The underside of an animatronic spider's front body comes off for service while the legs stay on. This is its left front quarter.

- Datum: x rearward, y = 0 on the centre plane, left negative, z = 0 at hip height, where the upper skin begins. The rear quarter begins at x = 5 mm.
- At z = 0 the body's outline runs from about 83 mm to the side at x = −218 to about 197 mm at the rear joint. The body is 20 mm deep below that at the front and 50 mm at the rear joint.
- A steel deck lies above, its underside at z = 30, with M5 threads at (−150, −62) and (−12, −84).
- A post of 33.7 mm diameter passes down at (−65, 0).
- Leg bulbs of 96 mm diameter turn about (−215, −165, 0) and (−81, −262, 0). The legs head 20° and 67.5° outward from straight ahead, and the body swells toward them.
- It carries only itself. Outdoors, gloss black, 12 a year.

The shape is doubly curved, with two leg roots growing out of it, and only 12 are needed a year. A mould would never pay, so it is printed in PA12 powder and painted, with a 3 mm skin throughout.

Each leg root is a cone that opens toward the hip. A ball of 50 mm radius is cut out of it round the hip's centre, so the 96 mm bulb turns with 2 mm of clearance wherever the leg stands. The post gets half of a 37 mm hole, about 1.6 mm clear all round, with the other half in the right-hand quarter.

Two bosses of 16 mm diameter rise past the seam to the deck, so the screws clamp solid nylon and don't pull on the skin. Each has a 5.5 mm hole through an 8 mm seat, and below that a 10 mm well. The screw heads are reached from underneath, with the legs in place.

CAD program (CadQuery, mm):

```python
"""Left front belly. Here z counts from the floor: hip height, the brief's z = 0, is at z = 360."""

import math
import cadquery as cq

STAND_WIDTH = 610
POST_X = -65
FLANGE = 112
DECK_Z, DECK_T = 390, 8
DECK_TOP = DECK_Z + DECK_T
CLEAR = {3: 3.4, 4: 4.5, 5: 5.5, 6: 6.6, 8: 9, 10: 11}  # clearance holes by thread
HIP_Z = 360
FRONT_HIP, SECOND_HIP = (-215, 165, 20), (-81, 262, 67.5)  # x, y, heading
BULB_R, SKIN = 48, 3  # the bulb at the root of each leg; wall of printed shells
THORAX = [(-218, 128, 340, 664, 495), (-170, 166, 326, 667, 450), (-115, 192, 317, 672, 426), (-50, 208, 312, 678, 418), (20, 212, 310, 680, 416),
          (90, 205, 312, 680, 420), (160, 186, 321, 674, 436), (225, 152, 338, 654, 468), (290, 128, 352, 634, 490), (362, 117, 376, 626, 492)]  # under the waist it curves about the pivot
THORAX_FULL = (2.5, 2.7)  # above and below the widest line: 2 is an ellipse, more is squarer
COXA = ((20, 42), (160, 34))  # the leg-root bulges: distance from the hip, radius
SOCKET_GAP = 2  # round each bulb
POST_HOLE = 37
THORAX_SEAM_X = 5  # the printer takes it in quarters
BELLY_SEAM_START = -300
BELLY_BOSSES, BOSS_D, BOSS_SEAT = ((-150, 62), (-12, 84)), 16, 8


def sin(degrees):
    return math.sin(math.radians(degrees))


def cos(degrees):
    return math.cos(math.radians(degrees))


def closed_spline(points):
    edge = cq.Edge.makeSpline(points, periodic=True, parameters=list(range(len(points) + 1)))
    return cq.Wire.assembleEdges([edge])


def inside_of(body, wall, ends, around, along):
    """A second loft, one wall inside a lofted body, running out to an x at each open end."""
    outside = max(body.Faces(), key=lambda face: face.Area())
    u0, u1, v0, v1 = outside._uvBounds()
    rows = []
    for v in range(along + 1):
        row = []
        for u in range(around):
            normal, point = outside.normalAt(u0 + (u1 - u0) * u / around, v0 + (v1 - v0) * v / along)
            row.append(point - normal * wall)
        rows.append(row)
    for k, inner, end in zip((0, -1), (1, -2), ends):
        slides = [p - q for p, q in zip(rows[k], rows[inner])]
        rows[k] = [p - slide * ((p.x - end) / slide.x) for p, slide in zip(rows[k], slides)]
    return cq.Solid.makeLoft([closed_spline(row) for row in rows])


def hull(rows, full):
    """A smooth body along X through oval sections."""
    sections = []
    for x, half, low, high, widest in rows:
        points = []
        for turn in range(45, 405, 15):
            rise, power = (high - widest, full[0]) if sin(turn) > 0 else (widest - low, full[1])
            reach = (abs(cos(turn)) ** power + abs(sin(turn)) ** power) ** (-1 / power)
            points.append(cq.Vector(x, half * reach * cos(turn), widest + rise * reach * sin(turn)))
        sections.append(closed_spline(points))
    return cq.Solid.makeLoft(sections)


def inward(hip, distance):
    """On a coxa's axis, Z toward the body."""
    x, y, heading = hip
    return cq.Plane(
        origin=(x + distance * cos(heading), -y + distance * sin(heading), HIP_Z),
        xDir=(0, 0, 1),
        normal=(cos(heading), sin(heading), 0),
    )


def posts(points, top, diameter, depth):
    """Upright cylinders, down from their top."""
    return cq.Workplane("XY", origin=(0, 0, top)).pushPoints(points).circle(diameter / 2).extrude(-depth)


(mouth, wide), (root, narrow) = COXA
hips = (FRONT_HIP, SECOND_HIP)
bosses = [(x, -y) for x, y in BELLY_BOSSES]

# Hull and coxae, and the room inside them, around the screw bosses
thorax = hull(THORAX, THORAX_FULL)
side = cq.Workplane(obj=thorax)
room = cq.Workplane(obj=inside_of(thorax, SKIN, (THORAX[0][0] - SKIN, THORAX[-1][0] + SKIN), 48, 20))
for hip in hips:
    side = side.union(cq.Solid.makeCone(wide, narrow, root - mouth).moved(inward(hip, mouth).location))
    room = room.union(cq.Solid.makeCone(wide - SKIN, narrow - SKIN, root - mouth).moved(inward(hip, mouth - SKIN).location))
room = room.cut(posts(bosses, DECK_Z, BOSS_D, FLANGE))

# A quarter of the left side. The belly's screw bosses rise past the seam.
below = (
    cq.Workplane("XY", origin=(BELLY_SEAM_START, -STAND_WIDTH, 0))
    .box(THORAX_SEAM_X - BELLY_SEAM_START, STAND_WIDTH, HIP_Z, centered=False)
    .union(posts(bosses, DECK_TOP, BOSS_D + 2, FLANGE))
)
belly = side.cut(room).intersect(below)

# A socket for each leg's bulb
for hip in hips:
    belly = belly.cut(cq.Workplane(inward(hip, 0)).sphere(BULB_R + SOCKET_GAP))

# Screw holes, and the post
belly = (
    belly
    .cut(posts(bosses, DECK_Z, CLEAR[5], 2 * BOSS_SEAT))
    .cut(posts(bosses, DECK_Z - BOSS_SEAT, BOSS_D - 2 * SKIN, FLANGE))
    .cut(posts([(POST_X, 0)], DECK_Z, POST_HOLE, FLANGE))
)

result = belly
```
